A wheel motor's fixed shaft, 16 mm thick with two flats 14 mm apart, lies in a slot across the underside of a mounting block on a floor-cleaning robot; this part clamps it there from below. From the middle of the lower flat, the block's face reaches 25 mm fore and aft and 15 mm each way along the shaft, lies 0.3 mm higher than the flat, and has an M6 thread 17 mm fore and 17 mm aft. The motor twists the shaft with up to 12 N m either way, a bump lifts the wheel with 600 N at 26 mm outboard of the block, the wheel turns 20 mm outboard of the datum, and the floor is wet; 4,000 are needed a year.

The cap must press on the flat and never bottom on the block, so a plain flat plate does it: the 0.3 mm step stays open under the bolts. I cut it from 6 mm stainless 304 by laser, which needs no tool and stands the wet. It copies the block's 50 x 30 mm face, with 3 mm corners and two 6.6 mm holes.

The flat is 7.7 mm wide. At 2.5 kN a bolt, the plate bends at the flat's edge with 2,500 x 13.1/180 = 182 MPa, just below yield. So the bolts get only about 3 N m; fully tightened M6 bolts would bend it. The bolts hold the cap at its middle, 15 mm from the block's outboard edge, so the bump pries down with 600 x 26/15 = 1,040 N. The remaining 3.96 kN resists twist with 3.96 x 3.9 = 15.4 N m, against 12.

The part in OpenSCAD (millimetres):

```openscad
// Axle cap.

$fn = 96;

SIDES = [1, -1];
BLOCK = [50, 30];
CAP_BOLTS = 34;
thickness = 6;
corner_r = 3;
bolt_d = 6.6;
eps = 0.01;

module rounded_rectangle(size, r) {
    offset(r) offset(delta = -r) square(size, center = true);
}

difference() {
    translate([0, 0, -thickness])
        linear_extrude(thickness) rounded_rectangle(BLOCK, corner_r);

    for (s = SIDES)
        translate([s * CAP_BOLTS / 2, 0, -thickness - eps])
            cylinder(d = bolt_d, h = thickness + 2 * eps);
}
```
